Two of these plates, 42 mm apart inside, form a rocker that carries two wheel axles of a tracked vehicle. We need 20 a year. Take the pivot as origin, x rearward, y up. The pivot hub has a Ø62 spigot and four M5 threads on Ø78, at 45°. Wheel hubs sit at (106, −90) and (−68, −90), each with a Ø52 spigot and three M5 threads on Ø66, the first toward +x. A spring strut is held by an M8 bolt at (92, −12) and pushes from (120, 76) with up to 2.7 kN. One wheel may take 2,000 N upward and 1,400 N sideways at the ground, 99 mm below its axle. Guide horns of the track pass under the plates 47 mm below the axles. From the hub faces on which the plates lie there are 10 mm to the wheel rims, for plate and screw heads (2.75 mm) together. Expect mud and stones.

Sideways load decides the thickness. 1,400 N × 99 mm, shared as a couple between plates 48 mm apart, puts 2.9 kN into each, and the upward load adds 1 kN. At 106 mm from the pivot that is 413 N m. In 6 mm plate, the section through the pivot bore and two of its screw holes (92 mm deep less 62.2 and twice 5.5) has a modulus of 3,660 mm³, so the stress is about 113 MPa, half of S235's yield. Six millimetres also leaves 1.25 mm between screw heads and wheels.

The outline is circles joined by tangents: radius 46 round the pivot, 41 round the axles, which clears the horns by 6 mm, and 13 round the strut bolt, on an ear that runs into the rear lobe. Inner corners are rounded to 6 mm, but for a shallow one of 18° where the ear's rear edge meets the rear lobe, which stays sharp. The spigot bores have 0.2 mm of play, so they locate the hubs and the screws only clamp. Everything is a flat contour with through holes, so the laser makes the whole plate.

CAD program (OpenSCAD, mm):

```openscad
// Rocker plate.

$fn = 180;

CLEAR_5 = 5.5;
TRACK_T = 14;
TREAD_H = 14;
WHEEL_D = 142;
WHEEL_Z = TRACK_T + TREAD_H + WHEEL_D / 2;
PIVOT_Z = 189;
// wheel axles, from the pivot
TRAIL = [106, WHEEL_Z - PIVOT_Z];
LEADING = [-68, WHEEL_Z - PIVOT_Z];
EYE = [92, -12];
EYE_D = 8.4;
PLATE_T = 6;
PIVOT_R = 46;
AXLE_R = 41;
EYE_R = 13;
FILLET_R = 6;
PIVOT_SPIGOT = 62;
PIVOT_PCD = 78;
HUB_SPIGOT = 52;
HUB_PCD = 66;

axles = [TRAIL, LEADING];

// Two circles and their tangents.
module lobe(a, ra, b, rb) {
    hull() {
        translate(a) circle(ra);
        translate(b) circle(rb);
    }
}

// Places on a bolt circle.
module circle_of(pcd, count, start = 0) {
    for (k = [0 : count - 1])
        rotate(start + 360 * k / count)
            translate([pcd / 2, 0])
                children();
}

module outline() {
    // Round the crotch between the arms and the root of the eye.
    offset(r = -FILLET_R) offset(delta = FILLET_R) {
        for (axle = axles)
            lobe([0, 0], PIVOT_R, axle, AXLE_R);
        lobe(EYE - [40, 16], EYE_R, EYE, EYE_R);
    }
    // This web meets the trailing hub in a sharp corner.
    lobe(TRAIL, AXLE_R - 2, EYE, EYE_R);
}

linear_extrude(PLATE_T)
    difference() {
        outline();

        circle(PIVOT_SPIGOT / 2 + 0.1);
        circle_of(PIVOT_PCD, 4, 45) circle(d = CLEAR_5);

        for (axle = axles)
            translate(axle) {
                circle(HUB_SPIGOT / 2 + 0.1);
                circle_of(HUB_PCD, 3) circle(d = CLEAR_5);
            }

        translate(EYE) circle(d = EYE_D);
    }
```
